In the hinge of a folding drone arm, a hardened steel pin of 7.96 mm passes through an aluminium knuckle, which is 12 mm wide with a 10 mm hole, and this bearing goes between them. On each side of the knuckle lies a friction washer, 1 mm thick with a 10.1 mm bore, which has to be kept central; a nut squeezes the surrounding fork onto both washers with 2.6 kN, and none of that squeeze may be lost. The pin pulls sideways with up to 3.3 kN in flight, the arm is turned through 90° by hand before and after flying, outdoors and without regular oiling, and 600 are needed a year.

The pin turns slowly and seldom, but under load and with little oil. A plain phosphor bronze bush suits that, and it is a simple lathe part.

It is 10.03 mm outside, so it presses into the knuckle with 0.03 mm of grip. The bore is 8.02 mm; even if pressing closed it by all of that 0.03, the pin would still turn. Over the knuckle's 12 mm, 3.3 kN is about 34 MPa on the bronze.

The length does the second job. At 13.6 mm the bush stands 0.8 mm out of each side of the knuckle, and the washers sit on those ends. Knuckle and washers together measure 14 mm, so the bush stays 0.2 mm short of the fork at each end and the nut's whole squeeze goes through the washers. All edges are broken by 0.3 mm, to start the press fit and let the washers slip on.

The model, in CadQuery:

```python
"""Fold bush. It stands out of the knuckle on both sides, to carry the friction washers."""

import cadquery as cq

BUSH_BORE = 8.02
BUSH_D = 10
BUSH_L = 13.6
PRESS = 0.03


def ring(bore, outside, z0, z1, edge=0.0):
    """A plain ring, with its four edges broken if asked."""
    body = (
        cq.Workplane("XY", origin=(0, 0, z0))
        .circle(outside / 2)
        .circle(bore / 2)
        .extrude(z1 - z0)
    )
    if not edge:
        return body
    return body.faces("<Z or >Z").edges().chamfer(edge)


result = ring(BUSH_BORE, BUSH_D + PRESS, 0, BUSH_L, 0.3)
```
